At the tip of each rear arm of a drone, a housing covers the motor's electronics and carries a satellite antenna. Take the arm tube's axis as height zero and the motor as zero along the arm. The housing stands on a flat seat 20.5 mm below the axis, with M2 threads 15 mm out and 19.5 mm to each side. The electronics inside are 25 mm wide, lie 10 to 29 mm out and reach 27.4 mm up. A 26 mm round clamp on the tube enters from the body side. A lamp lens, 11 x 37 mm, faces outward from the seat upward, stands 1.4 mm out of the wall and must be protected from knocks. The antenna's tray is bonded on top, 20 mm out and 30 mm up; it has an 11.8 mm spigot, with the cable inside. Rain, sun and rough handling. 40,000 a year.

Knocks and a bonded antenna point to polycarbonate, which is tough and lets radio through. Sun turns the plain grade yellow and brittle, so it must be a UV-stabilised one. It is moulded as a hood, open below, with 1.6 mm walls.

Outside it is 32 mm wide at the foot and leans in by 1 degree, which serves as draft and still leaves about 1 mm beside the 25 mm board. The outer corners are cut off at an angle. The roof is at 30 mm, which leaves about 1 mm over the board, and its 12 mm hole takes the tray's spigot and the cable. A 26.4 mm arch in the inner wall fits round the clamp, and a window in the outer wall takes the lens; a slide forms each of them.

Beside the window two ribs take the knocks: they lean in with the wall and stand 1.9 mm out from foot to top, 0.5 mm beyond the lens. Ribs that sink to 1.4 mm at the top are level with the lens there, and a knock meets it as soon as the ribs. Two ears, 4 mm thick, take the M2 screws. Their holes are 2.4 mm, so the screws don't bite into the polycarbonate and start cracks.

The part in FreeCAD (millimetres):

```python
"""Rear antenna housing."""

import math
import FreeCAD as App
import Part
from FreeCAD import Vector


def tand(angle):
    return math.tan(math.radians(angle))


def pairs(*points):
    """Each place on the left and on the right."""
    return [(x, side * y) for x, y in points for side in (1, -1)]


def both(*points):
    """A symmetric outline from its left half, given from front to rear."""
    return [*points, *[(x, -y) for x, y in reversed(points)]]


COVE = 0.9
TOWER = both((33.5, 8.5), (26, 16), (4.5, 16))
TOWER_FOOT, TOWER_TOP, TOWER_WALL = -20.5, 30, 1.6
TOWER_SCREWS, TOWER_EAR, GUARD_Y = pairs((15, 19.5)), 4, 7.5
LENS_W = 11
LENS_H = 37
CAP_X = 20
X = Vector(1, 0, 0)
Y = Vector(0, 1, 0)
Z = Vector(0, 0, 1)


def shape(points, z, radius=0):
    """A closed outline at a height, with its corners rounded."""
    points = [Vector(x, y, z) for x, y in points]
    if not radius:
        return Part.makePolygon([*points, points[0]])
    arcs = []
    for before, here, after in zip([points[-1], *points], points, [*points[1:], points[0]]):
        a = (before - here).normalize()
        b = (after - here).normalize()
        half = a.getAngle(b) / 2
        run = radius / math.tan(half)
        middle = here + (a + b).normalize() * (radius / math.sin(half) - radius)
        arcs.append((here + a * run, middle, here + b * run))
    edges = []
    for arc, following in zip(arcs, [*arcs[1:], arcs[0]]):
        edges.append(Part.Arc(*arc).toShape())
        edges.append(Part.makeLine(arc[2], following[0]))
    return Part.Wire(edges)


def rect(x0, x1, y0, y1, z):
    return shape([(x1, y0), (x1, y1), (x0, y1), (x0, y0)], z)


def inset(points, depth):
    """An anticlockwise outline with every side moved inward."""
    moved = []
    for before, here, after in zip([points[-1], *points], points, [*points[1:], points[0]]):
        a, b = (Z.cross(Vector(*q) - Vector(*p)).normalize() for p, q in ((before, here), (here, after)))
        corner = Vector(*here) + (a + b) * (depth / (1 + a.dot(b)))
        moved.append((corner.x, corner.y))
    return moved


def stack(*rows):
    """A ruled loft through outlines."""
    return Part.makeLoft(list(rows), True, True)


def coved(room):
    """The room in a moulding, with the edges of its highest face rounded."""
    top = room.BoundBox.ZMax
    return room.makeFillet(COVE, [e for e in room.Edges if e.CenterOfMass.z > top - 0.1])


def tower_body(wall=0):
    return stack(
        shape(inset(TOWER, wall), TOWER_FOOT, 3 - wall),
        shape(inset(TOWER, wall + (TOWER_TOP - TOWER_FOOT) * tand(1)), TOWER_TOP - wall, 3 - wall),
    )


def tower_openings(reach=1):
    """The arch over the tube's clamp, and the lamp's window."""
    x = TOWER[2][0] - reach
    foot = Part.makePolygon([Vector(x, -13.2, 0), Vector(x, -13.6, TOWER_FOOT), Vector(x, 13.6, TOWER_FOOT), Vector(x, 13.2, 0)])
    crown = Part.Arc(Vector(x, 13.2, 0), Vector(x, 0, 13.2), Vector(x, -13.2, 0)).toShape()
    arch = Part.Face(Part.Wire([*foot.Edges, crown])).extrude(X * (9 - x))

    low, high = LENS_W / 2 + 0.5, LENS_W / 2 + 0.1
    outline = [(-low, -1), (low, -1), (high, LENS_H + 0.1), (-high, LENS_H + 0.1), (-low, -1)]
    window = Part.Face(Part.makePolygon([Vector(-3, y, z) for y, z in outline])).extrude(X * (3 + reach))
    window.Placement = App.Placement(Vector(TOWER[0][0], 0, TOWER_FOOT), App.Rotation(Y, -1))
    return [arch, window]


def tower_ear():
    """The drafted screw ear on the left: its round end, and the web into the flank."""
    x, y = TOWER_SCREWS[0]
    r0 = 6.6 / 2
    r1 = r0 - TOWER_EAR * tand(2)
    end = Part.makeCone(r0, r1, TOWER_EAR, Vector(x, y, TOWER_FOOT), Z, 180)
    top = TOWER_FOOT + TOWER_EAR
    outline = [(x - r0, TOWER_FOOT), (x + r0, TOWER_FOOT), (x + r1, top), (x - r1, top), (x - r0, TOWER_FOOT)]
    web = Part.Face(Part.makePolygon([Vector(px, y * 0.7, pz) for px, pz in outline])).extrude(Y * (y * 0.3))
    return [end, web]


# a guard rib beside the lamp, 0.5 mm beyond its lens, and a gusset on the flank
rib = stack(
    rect(31, 35.4, GUARD_Y - 1.2, GUARD_Y + 1.2, TOWER_FOOT),
    rect(31, 34.7, GUARD_Y - 0.8, GUARD_Y + 0.8, TOWER_FOOT + LENS_H + 2),
)
gusset = stack(rect(8, 24, 14.5, 16.8, TOWER_FOOT), rect(8.6, 10.5, 14.5, 16.1, 12))
left = [rib, gusset, *tower_ear()]
right = [part.mirror(Vector(0, 0, 0), Y) for part in left]
housing = tower_body().multiFuse(left + right).removeSplitter()

housing = housing.cut(coved(tower_body(TOWER_WALL)))
for opening in tower_openings():
    housing = housing.cut(opening)
for x, y in TOWER_SCREWS:
    housing = housing.cut(Part.makeCylinder(1.2, TOWER_EAR, Vector(x, y, TOWER_FOOT)))
housing = housing.cut(Part.makeCylinder(6, 2, Vector(CAP_X, 0, TOWER_TOP - 2)))

result = housing.removeSplitter()
Part.show(result)
```
